This part pushes the ball at the front of a soccer robot and holds the sensor that detects it. Datum: the base plate's top face at plan centre; y forward, z up.

The ball is 42.7 mm across, with its centre at z 16, and strikes with 200 N. It should stay in front through curves. Nothing may pass y 37.5. M2 screws come up through the 2 mm plate at (±12, 23).

The sensor is 7 mm square and 6 deep, on a 1 mm board with two M2 screws 18 apart; it must see the ball's centre without being hit. The battery carrier's tongue, 12 x 2.5, arrives from behind at z 31.75 and needs vertical support.

Behind lies a motor, its underside at z 11.5 and its front at y 18.5. The motor's mount occupies x -26 to -12.5 up to y 19. The battery passes overhead at z 35, rising to 36 ahead of y 28. Five a year.

One folded sheet can be pusher, sensor mount and battery support. I use 2 mm 5052-H32 aluminium, laser-cut, with the cheeks folded forward and the foot back. Holes are drilled and tapped after folding, so the bends don't shift them.

The face stands at y 30.5, between cheeks 40 apart and 7 deep that catch the ball in a curve. An 8 mm window faces the ball's centre. The ball sinks about 0.4 into it, so with 5 mm spacers the sensor sits 1 behind the face, out of reach.

The strike bends the foot with 200 x 15 = 3,000 Nmm: 150 MPa across the screw holes, against a yield of about 190. A heel 22 wide reaches back to y 13, under the motor and beside its foot. With the pivot 10 behind the screws, each pulls only 160 N.

A slot with 0.35 play all round takes the tongue.

CAD program (build123d, mm):

```python
"""Sensor bracket. Drawn where it stands; the ball is pushed with its face, between the cheeks.
Here z = 0 is the floor, 5 below the base plate's top face, so every z is 5 more than in the brief."""

from build123d import *

PLAN = 75
BASE_Z = 3
BASE_T = 2
DECK = BASE_Z + BASE_T
M2 = 2
CELL_D = 10.5
TAPE = 0.35
PACK_R = CELL_D / 2 + TAPE
PACK_BOTTOM = 8.5
CRADLE_T = 2.5
TONGUE_W = 12
TONGUE_PLAY = 0.35
CUSHION_T = 2
STACK = [PACK_BOTTOM + PACK_R + k * CELL_D for k in range(4)]
SHELF_TOP = STACK[-1] - PACK_R - CUSHION_T
GUARD_T, GUARD_R, GUARD_W, GUARD_TOP = 2, 2, 34, 40.5  # bears the 200 N of a full-speed shot
POCKET_W, POCKET_DEPTH, CHEEK_Z, CHEEK_R = 40, 7, (12, 30), 1.5  # two cheeks keep the ball in a curve
GUARD_Y = PLAN / 2 - POCKET_DEPTH
GUARD_FOOT, HEEL_W, HEEL_L = 11, 22, 6.5  # the heel reaches under the left motor, and its root fillet clears that motor's bracket
GUARD_SCREWS = [(-12, 23), (12, 23)]
SLOT_Z = SHELF_TOP - CRADLE_T / 2
BALL_Z, WINDOW_W, WINDOW_R = 21, 8, 0.8  # at the ball's centre
SENSOR_SCREWS = [(-9, BALL_Z), (9, BALL_Z)]


def guard_foot(end):
    """The sensor bracket's foot, from its heel to y = end."""
    back = GUARD_Y - GUARD_FOOT
    with BuildSketch() as outline:
        with Locations((0, back)):
            Rectangle(GUARD_W, end - back, align=(Align.CENTER, Align.MIN))
            Rectangle(HEEL_W, HEEL_L, align=(Align.CENTER, Align.MAX))
        fillet(outline.vertices().filter_by_position(Axis.Y, back - HEEL_L - 1, back + 1), CHEEK_R)
    return outline.sketch


def guard_face(width):
    """Its face above the bend, in x and z, with the cheeks' wings that wide."""
    bottom = DECK + GUARD_R + GUARD_T
    with BuildSketch() as outline:
        with Locations((0, bottom)):
            Rectangle(GUARD_W, GUARD_TOP - bottom, align=(Align.CENTER, Align.MIN))
        fillet(outline.vertices().group_by(Axis.Y)[-1], CHEEK_R)
        with Locations((0, CHEEK_Z[0])):
            Rectangle(width, CHEEK_Z[1] - CHEEK_Z[0], align=(Align.CENTER, Align.MIN))
        with Locations((0, BALL_Z)):
            RectangleRounded(WINDOW_W, WINDOW_W, WINDOW_R, mode=Mode.SUBTRACT)
        with Locations((0, SLOT_Z)):
            RectangleRounded(TONGUE_W + 2 * TONGUE_PLAY, CRADLE_T + 2 * TONGUE_PLAY, TONGUE_PLAY, mode=Mode.SUBTRACT)
    return outline.sketch


corner, face = GUARD_R + GUARD_T, Plane.XZ.offset(-GUARD_Y)
with BuildPart() as bracket:
    with BuildSketch(Plane.XY.offset(DECK)):
        add(guard_foot(GUARD_Y - corner))
    extrude(amount=GUARD_T)
    with BuildSketch(Plane.YZ):
        with Locations((GUARD_Y - corner, DECK + corner)):
            Circle(corner)
            Circle(GUARD_R, mode=Mode.SUBTRACT)
            Rectangle(corner, corner, align=(Align.MIN, Align.MAX), mode=Mode.INTERSECT)
    extrude(amount=GUARD_W / 2, both=True)
    with BuildSketch(face):
        add(guard_face(POCKET_W - 2 * GUARD_R))
    extrude(amount=GUARD_T)
    with BuildSketch(Plane.XY.offset(CHEEK_Z[0])) as cheeks:
        with Locations((0, PLAN / 2)):
            Rectangle(POCKET_W + 2 * GUARD_T, POCKET_DEPTH + GUARD_T, align=(Align.CENTER, Align.MAX))
            fillet(cheeks.vertices().group_by(Axis.Y)[0], corner)
            RectangleRounded(POCKET_W, 2 * POCKET_DEPTH, GUARD_R, mode=Mode.SUBTRACT)
            Rectangle(POCKET_W - 2 * GUARD_R, PLAN, mode=Mode.SUBTRACT)
    extrude(amount=CHEEK_Z[1] - CHEEK_Z[0])
    fillet(bracket.edges().filter_by(Axis.X).group_by(Axis.Y)[-1], CHEEK_R)
    with Locations(face):
        with Locations(*SENSOR_SCREWS):
            Hole(M2 / 2)
    with Locations(*GUARD_SCREWS):
        Hole(M2 / 2)

result = bracket.part
```
